Design the sheet for the inner part of a split stator: twelve teeth round a rotor 66.9 mm across, stacked 100 mm long. Wound coils on bobbins slide on from outside, then a ring-shaped yoke closes over the teeth at 180 C and shrinks onto them.

From the axis, the yoke has twelve flats at 54.4 mm. Each has a groove 1.2 deep and 4.8 wide at its mouth, with flanks of 45 degrees. The bobbins fill the radius from 36 to 54.2 mm. The stack must stay one piece while it is handled and wound.

Each tooth carries about 1.3 mWb from the magnets at 167 Hz, plus the coil's own field, and is pulled with up to 0.6 kN. It may not rattle or shift. We need two million sheets a year.

Flux that alternates at 167 Hz calls for thin silicon steel: M400-50A, 0.5 mm, so 200 sheets make the stack. They are stamped from strip with bonding varnish.

A tooth 10.5 mm wide carries 1.3 mWb / (0.0105 × 0.1) = 1.2 T, which leaves room for the coil's field before the steel saturates. At 36 mm it widens to a 12.5 mm shoe, where the bobbin stops.

Bridges about 0.5 mm thick and 6 degrees long join the shoes, so the twelve teeth are one ring with a true 68 mm bore. Being so thin, they saturate and pass little flux from tooth to tooth.

Outside, each tooth ends in a tongue with 45 degree flanks that wedges in the yoke's groove. The teeth are 0.015 mm too long, so the cooling yoke presses each with an estimated 2 kN, more than three times the magnetic pull.

The model, in CadQuery:

```python
"""Stator tooth lamination."""

import math
import cadquery as cq

LAMINATION = 0.5
TEETH, BORE_D, TOOTH_W = 12, 68, 10.5
BRIDGE, BRIDGE_SPAN, SHOE_R, SHOE_W = 0.5, 6, 36, 12.5  # a thin bridge, so many degrees long, closes each slot, so that the teeth stay one piece
YOKE_FLAT, TONGUE_H, TONGUE_W = 54.4, 1.2, 4.8  # each tooth ends in a tongue with flanks of 45 degrees, which wedges in a groove of the yoke
TOOTH_TIGHT = 0.015  # the teeth are that much too long for the yoke; one ground carbide die cuts teeth and yoke, to 0.005


def turn(point, angle):
    c, s = math.cos(math.radians(angle)), math.sin(math.radians(angle))
    return (point[0] * c - point[1] * s, point[0] * s + point[1] * c, *point[2:])


TOOTH_ANGLES = [360 / TEETH * k for k in range(TEETH)]


def tongue(more=0.0):
    """Half the end of a tooth, from its tip to its shoulder."""
    return [(YOKE_FLAT + TONGUE_H + more, TONGUE_W / 2 - TONGUE_H), (YOKE_FLAT + more, TONGUE_W / 2)]


def both_sides(half):
    return [*((x, -y, *r) for x, y, *r in reversed(half)), *half]


def tooth_corners():
    """The outside of the tooth ring: teeth with shoes, joined by bridges."""
    half, (tip, root), bridge = TOOTH_W / 2, tongue(TOOTH_TIGHT), turn((BORE_D / 2 + BRIDGE, 0), 180 / TEETH - BRIDGE_SPAN / 2)
    flank = [(*tip, 0.5), (*root, 0.3), (root[0], half, 0.4), (SHOE_R, half), (SHOE_R, SHOE_W / 2, 0.3), (*bridge, 0.3)]
    return [turn(c, a) for a in TOOTH_ANGLES for c in both_sides(flank)]


corners = tooth_corners()
sheet = (
    cq.Workplane("XY")
    .circle(BORE_D / 2)
    .polyline([c[:2] for c in corners])
    .close()
    .extrude(LAMINATION)
)

for radius in (0.5, 0.4, 0.3):
    places = [cq.Vector(x, y, LAMINATION / 2) for x, y, *r in corners if r == [radius]]
    sheet = (
        sheet.edges("|Z")
        .filter(lambda e: any((e.Center() - p).Length < 1e-3 for p in places))
        .fillet(radius)
    )

result = sheet
```
